A slipping clutch in a toy's gear train is held together by a coil spring, and the spring needs something to push against at its far end. That is this part.
- It sits on the end of a nylon sleeve, 4 mm in diameter. Datum: the small shoulder where that end begins.
- The sleeve's end is formed over hot into a head 5.2 mm across, whose inner face lies 2.3 mm from the shoulder.
- Spring: 6.2 mm outside, 0.6 mm wire, bearing at the shoulder's plane. It presses with 4 N, and 5.5 N each time the clutch slips.
- Free space round the sleeve: 10 mm across.
- The spring may rub on the part as the clutch slips.
- 100,000 a year, at the lowest cost.

The part carries only 5.5 N, so it can be a plain ring. Acetal suits it: the spring's end rubs on it when the clutch slips. It melts below nylon, so the short heat as the sleeve is headed over it is to be tested. It is moulded, at this volume and size.

I make it 7.4 mm across at the spring's side, which leaves 0.6 mm of face outside a centred spring of 6.2 mm, so one that sits a little off centre still bears fully. The rim narrows by 1° toward the back as draft. The bore is 4.1 mm, which slips over the 4 mm sleeve and still leaves the 5.2 mm head more than half a millimetre of overlap all round. The thickness is the 2.3 mm between shoulder and head, so the head closes on it without play. There are no other features.

CAD program (CadQuery, mm):

```python
"""Clutch ring. Its axis is z; the sleeve's shoulder lies at z = -7, and the ring runs from there toward -z, to the head at -9.3."""

import cadquery as cq

DRAFT = 1
CLUTCH_END = 4
CLUTCH_SPRING = (0.6, 6.2, 6)
CLUTCH_STAKE = (5.2, 0.7)  # the head that keeps the ring on: across, high
CLUTCH_X = (-10, 9.6)
CLUTCH_WHEEL_X = (-1, 1)
CLUTCH_SEAT = CLUTCH_WHEEL_X[0] - CLUTCH_SPRING[2]

back = CLUTCH_X[0] + CLUTCH_STAKE[1]
length = CLUTCH_SEAT - back

ring = (
    cq.Workplane("XY", origin=(0, 0, CLUTCH_SEAT))
    .circle(7.4 / 2)
    .extrude(-length, taper=DRAFT)
    .cut(
        cq.Workplane("XY", origin=(0, 0, CLUTCH_SEAT))
        .circle((CLUTCH_END + 0.1) / 2)
        .extrude(-length)
    )
)

result = ring
```
